The last joint of a bench robot arm ends in a turning ring. This part stays on that ring, and the gripper is pushed over it and can be taken off whole. Heights are from the ring's face.

- Ring: four 4-40 threads on a 21 mm circle at 45°; three 4 mm dowels, 2.4 mm proud, one on the axis and two at 11 mm either side.
- Gripper neck: a socket 28.2 mm across from height 1 up, which narrows to 26.4 through a cone ending at about 7.4. Its outside is 35 across.
- The neck has a keyway 4.2 wide and 3.8 high, and two opposite countersunk 2-56 screws at height 4.6, a quarter turn from the keyway.
- The gripper's motor starts at height 7.6 and runs only in short strokes.
- Torque up to 1.3 N m; bending 0.2 N m.
- The screws are undone often.
- 50 a year.

Everything must fit below the motor, so the flange is a disc 28 mm across and 7.4 high. A 0.8 mm cone at its top edge seats the neck without shake.

The ring's screws clamp 3.4 mm of plastic and their heads sink below the top. The dowels take the torque: 1.3 / 0.022 = 59 N each, or 6 MPa on 4 × 2.4 mm. Their holes are reamed 0.03 mm over size, so the flange slides on.

A key 4 wide and 3.6 high sticks out by 2.5 mm. It sets the gripper's angle and carries torque together with the cross screws. Those screws are undone often, so they run in brass heat-set inserts; a thread formed in plastic would wear.

The motor above runs only in short strokes and doesn't touch it, so PLA will do. It is printed solid, because dowels and inserts leave little room for a hollow, with the ring face on the bed.

CAD program (build123d, mm):

```python
"""Tool flange. Stays on the axis 6 ring; the gripper comes off it in one piece when its two cross screws are out."""

from collections import namedtuple
from build123d import *

Screw = namedtuple("Screw", "d pitch length head high key hole washer flat", defaults=(0, False))
Nut = namedtuple("Nut", "d pitch flats high")
Insert = namedtuple("Insert", "d length screw")
Dowel = namedtuple("Dowel", "d length inside")
Bore = namedtuple("Bore", "place d deep")
SCREW_4 = Screw(2.84, 0.635, 9.5, 4.65, 2.84, 2.4, 3.2)  # 4-40 x 3/8 in socket cap
SCREW_2 = Screw(2.18, 0.454, 9.5, 3.55, 2.18, 2.0, 2.4)  # 2-56 x 3/8 in socket cap
FLAT_2 = Screw(2.18, 0.454, 6.35, 4.4, 1.3, 1.3, 2.4, flat=True)  # 2-56 x 1/4 in countersunk, 82 degrees
NUT_4 = Nut(SCREW_4.d, SCREW_4.pitch, 6.35, 2.4)
INSERT_2 = Insert(3.2, 4, FLAT_2)
DOWEL_4 = Dowel(4, 6, 3.6)
REAMED = 0.03  # a dowel's hole is reamed so much under size in the ring, and over size in the link
FIT = 0.2  # between printed pieces that push together
EDGE = 0.5  # lead-in and bed chamfers
CLAMP = 3.4
Motor = namedtuple("Motor", "size length front rear pilot pilot_h shaft flat screws leads")
EAR_PITCH = 43.85
PANCAKE = Motor(36.5, 12.5, 5, 3, 16, 1.5, 15, 10, ((EAR_PITCH / 2, 0), (-EAR_PITCH / 2, 0)), 90)
Actuator = namedtuple("Actuator", "d module race balls cap skirt ledge floor back bolts screw nut dowel dowel_r hub pin motor motor_screw")
SMALL = Actuator(48, 0.7, 39.2, 26, -9, -14.2, -15, -20.1, -22.5, 21, SCREW_4, NUT_4, DOWEL_4, 11, 7.4, 3.6, PANCAKE, SCREW_2)
NECK_D = 35
NECK_WAIST = 1
NECK_BORE = 26.4
FLANGE_D = 28
FLANGE_H = 7.4
FLANGE_SCREW_Z, FLANGE_KEY = 4.6, (4, 3.6)  # its two cross screws, and its key's width and height
CUT = Mode.SUBTRACT


def radial(angle, z):
    """A place on the z axis whose own z points outward."""
    return Rot(0, 0, angle) * Pos(0, 0, z) * Rot(0, 90, 0)


def outline(*corners, on=Plane.XY):
    with BuildSketch(on) as sketch:
        Polygon(*corners, align=None)
    return sketch.sketch


def section(*corners):
    """Half a section through the z axis, from (radius, height) corners."""
    return outline(*corners, on=Plane.XZ)


def turned(*corners, mode=Mode.ADD):
    revolve(section(*corners), Axis.Z, mode=mode)


def rod(d, low, high, mode=Mode.ADD):
    with Locations((0, 0, (low + high) / 2)):
        Cylinder(d / 2, high - low, mode=mode)


def taper(d_low, d_high, low, high, mode=Mode.ADD):
    with Locations((0, 0, (low + high) / 2)):
        Cone(d_low / 2, d_high / 2, high - low, mode=mode)


def bar(x0, x1, wide, low, high, mode=Mode.ADD):
    with Locations(((x0 + x1) / 2, 0, (low + high) / 2)):
        Box(x1 - x0, wide, high - low, mode=mode)


def drum(d, low, high, edge_low=EDGE, edge_high=EDGE):
    turned((0, low), (d / 2 - edge_low, low), (d / 2, low + edge_low), (d / 2, high - edge_high), (d / 2 - edge_high, high), (0, high))


def dowel_places(a):
    """The pilot and the two driving dowels, in the ring's frame."""
    return [(DOWEL_4, Location()), (a.dowel, Pos(0, a.dowel_r)), (a.dowel, Pos(0, -a.dowel_r))]


def link_bores(a, face=Location()):
    """Place, diameter and depth of the holes by which a link, here the flange, slides onto the dowels; face is the ring's, in the link's frame."""
    return [Bore(face * place, dowel.d + REAMED, dowel.length - dowel.inside + FIT) for dowel, place in dowel_places(a)]


def dowel_holes(bores):
    for place, d, deep in bores:
        with Locations(place):
            rod(d, 0, deep, CUT)
            taper(d + 0.6, d, 0, 0.3, CUT)


FLANGE_CONE = (FLANGE_D - NECK_BORE) / 2  # the neck seats on it
FLANGE_SCREWS = [radial(angle, FLANGE_SCREW_Z) for angle in (0, 180)]

with BuildPart() as flange:
    drum(FLANGE_D, 0, FLANGE_H, 0.3, FLANGE_CONE)
    with Locations(Rot(0, 0, -90)):
        bar(0, NECK_D / 2 - NECK_WAIST, FLANGE_KEY[0], 0, FLANGE_KEY[1])
    dowel_holes(link_bores(SMALL))
    with PolarLocations(SMALL.bolts / 2, 4, 45):
        rod(SCREW_4.hole, 0, CLAMP, CUT)
        rod(SCREW_4.head + 0.5, CLAMP, FLANGE_H, CUT)
    with Locations(*FLANGE_SCREWS):
        rod(INSERT_2.d, FLANGE_D / 2 - INSERT_2.length - 1, FLANGE_D / 2, CUT)

result = flange.part
```
